Requirements for a spring that couples a small servo to a robot's limb and lets go when the limb is forced:

- It sits round two coaxial seats, 7.4 mm across, one on the servo's hub and one on the limb, between shoulders 5.7 mm apart.
- Each seat carries a lug 2.4 mm wide that reaches 7.2 mm from the axis. In normal use the lugs stand in line, and the spring holds them so without play.
- Walking loads the joint with 0.034 N m, and it must not give at that, even after years.
- It must give before the servo stalls, at 0.18 N m, and bring the limb back to its place when released.
- It turns in an opening 15.6 mm across.
- It is pushed on by hand, along the axis, over the lugs' tapered tips.
- Indoor use; 15,000 a year.

A single split ring can do it all: its gap takes both lugs, and it opens when they are forced apart. Acetal springs well, slides on the seats and moulds in one shot.

The ring is 14 mm across and 5.5 wide, with a 7.6 mm bore, which leaves a wall of 3.2 mm. Its gap is moulded 1.7 mm wide at the rim, 0.7 less than the lugs, so it always pinches them. At an estimated 19 N/mm that is 13 N, and at 7 mm from the axis it holds 0.09 N m, half the servo's stall.

Under constant strain acetal creeps. I expect about half the grip to remain after years, 0.045 N m, still above the 0.034 of walking. Both figures need a test.

The gap widens toward the bore, so that the jaws bear at the rim, where the lever is longest. The gate sits on the rim beside the gap, where the ring is least bent. Opposite the gap, its mark would lie in the most strained section. No weld line forms in either case, since the gap keeps the melt from meeting itself.

CAD program (CadQuery, mm):

```python
"""Saver ring."""

import math
import cadquery as cq

SAVER_D = 7.4
SAVER_FACE = 5.5
LUG_WIDTH = 2.4
RING_D, RING_WIDTH, RING_PLAY, RING_SPREAD, RING_JAW = 14, 5.5, 0.2, 0.7, 6.6


def slope(degrees):
    return math.tan(math.radians(degrees))


low, high, bore = SAVER_FACE - RING_WIDTH / 2, SAVER_FACE + RING_WIDTH / 2, (SAVER_D + RING_PLAY) / 2
wall = (
    cq.Sketch()
    .polygon([
        (bore, low),
        (RING_D / 2, low),
        (RING_D / 2 - RING_WIDTH * slope(1), high),
        (bore, high),
        (bore, low),
    ])
    .vertices()
    .chamfer(0.3)
    .reset()
)
ring = cq.Workplane("XZ").placeSketch(wall).revolve(360, (0, 0, 0), (0, 1, 0))

# the gap widens toward the bore, so that the jaws bear at the rim
jaw = (LUG_WIDTH - RING_SPREAD) / 2
side = [(bore - 1, LUG_WIDTH / 2 + 0.1), (RING_JAW, jaw), (RING_D, jaw)]
gap = cq.Workplane("XY").polyline([(x, -y) for x, y in side] + side[::-1]).close().extrude(high)

result = ring.cut(gap)
```
